A robot's base turns 180° each way, and a lever in its fixed part must stop it just beyond. Sizes run from the lever's pivot and its slot's floor. The turning axis lies at (332, −50) mm.

1. It pivots on a fixed pin of 29.94 mm, whose 36 mm head lies 18 to 22 mm above the floor.
2. It swings from −14° to +25°. At each end a straight wall, 18 mm high, lies 22 mm beside its centreline, from 12 to 70 mm ahead of the pivot.
3. A dog, its underside 26 mm up and its lower edges rounded by 5 mm, pushes it over from either side. The dog's face must stop near (120, −17) at −14° and (112, 39) at +25°.
4. The dog pushes with 35 kN.
5. Height is at most 46 mm, and 26 mm beyond 260 mm from the turning axis. A drive housing fills the inner 195 mm.
6. 150 a year.

The lever must pass under the dog yet catch it, so it is a 22 mm plate with a raised nose. The plate clears the dog by 4 mm, and the 22 mm high nose overlaps it by 18, of which the upper 13 bear on the dog's flat face. A nose 26 mm across, 124 mm from the pivot, meets the dog's face at both required places.

The plate is 44 mm wide, to lie flat on either wall, and tapers beyond 70 mm to a 14 mm end radius. That end passes the drive housing by about 3 mm.

Where the wall ends, bending is 35,000 × 54 / (22 × 44² / 6) = 266 MPa. The push acts 26.5 mm above mid-plate and adds up to 177 MPa of shear, roughly 400 MPa combined. S355 would have nothing in hand, so it is 42CrMo4, milled in one piece with its nose.

The 30 mm bore turns freely on the pin. A recess 37 mm across and 4.3 deep takes the pin's head with 0.3 mm of end play.

The part in FreeCAD (millimetres):

```python
"""Stop lever."""

import math
import FreeCAD as App
import Part
from FreeCAD import Vector

LEAD_IN = 0.8
STOP_ARM = 124
STOP_SHANK = 70
STOP_W = 44
STOP_T = 22
STOP_NOSE_D = 26
STOP_NOSE_H = 22
STOP_PIN_D = 30
STOP_HEAD_D = 36
STOP_HEAD_T = 4
STOP_END_PLAY = 0.3


def polar(r, degrees):
    return r * math.cos(math.radians(degrees)), r * math.sin(math.radians(degrees))


def bore(shape, place, d, depth):
    """A machined round seat with a lead-in. It starts at the place and goes down its z."""
    shape = shape.cut(Part.makeCylinder(d / 2, depth, place - Vector(0, 0, depth)))
    return shape.cut(Part.makeCone(d / 2, d / 2 + LEAD_IN, LEAD_IN, place - Vector(0, 0, LEAD_IN)))


STOP_LEVER_SEATS = {
    "head": (Vector(0, 0, STOP_T), STOP_HEAD_D + 1, STOP_HEAD_T + STOP_END_PLAY),
    "pin": (Vector(0, 0, STOP_T - STOP_HEAD_T - STOP_END_PLAY), STOP_PIN_D, STOP_T),
}


def stop_lever_outline():
    r = STOP_W / 2
    nose_r = STOP_NOSE_D / 2 + 1
    turn = 90 + math.degrees(math.asin((nose_r - r) / (STOP_ARM - STOP_SHANK)))
    mid = (90 + turn) / 2

    def on(u, radius, angle):
        x, y = polar(radius, angle)
        return Vector(u + x, y, 0)

    edges = [
        Part.Arc(on(0, r, 90), Vector(-r, 0, 0), on(0, r, -90)),
        Part.LineSegment(on(0, r, -90), on(STOP_SHANK, r, -90)),
        Part.Arc(on(STOP_SHANK, r, -90), on(STOP_SHANK, r, -mid), on(STOP_SHANK, r, -turn)),
        Part.LineSegment(on(STOP_SHANK, r, -turn), on(STOP_ARM, nose_r, -turn)),
        Part.Arc(on(STOP_ARM, nose_r, -turn), Vector(STOP_ARM + nose_r, 0, 0), on(STOP_ARM, nose_r, turn)),
        Part.LineSegment(on(STOP_ARM, nose_r, turn), on(STOP_SHANK, r, turn)),
        Part.Arc(on(STOP_SHANK, r, turn), on(STOP_SHANK, r, mid), on(STOP_SHANK, r, 90)),
        Part.LineSegment(on(STOP_SHANK, r, 90), on(0, r, 90)),
    ]
    return Part.Face(Part.Wire([e.toShape() for e in edges]))


lever = stop_lever_outline().extrude(Vector(0, 0, STOP_T))
lever = lever.fuse(Part.makeCylinder(STOP_NOSE_D / 2, STOP_NOSE_H, Vector(STOP_ARM, 0, STOP_T)))
for place, d, depth in STOP_LEVER_SEATS.values():
    lever = bore(lever, place, d, depth)

result = lever.removeSplitter()
Part.show(result)
```
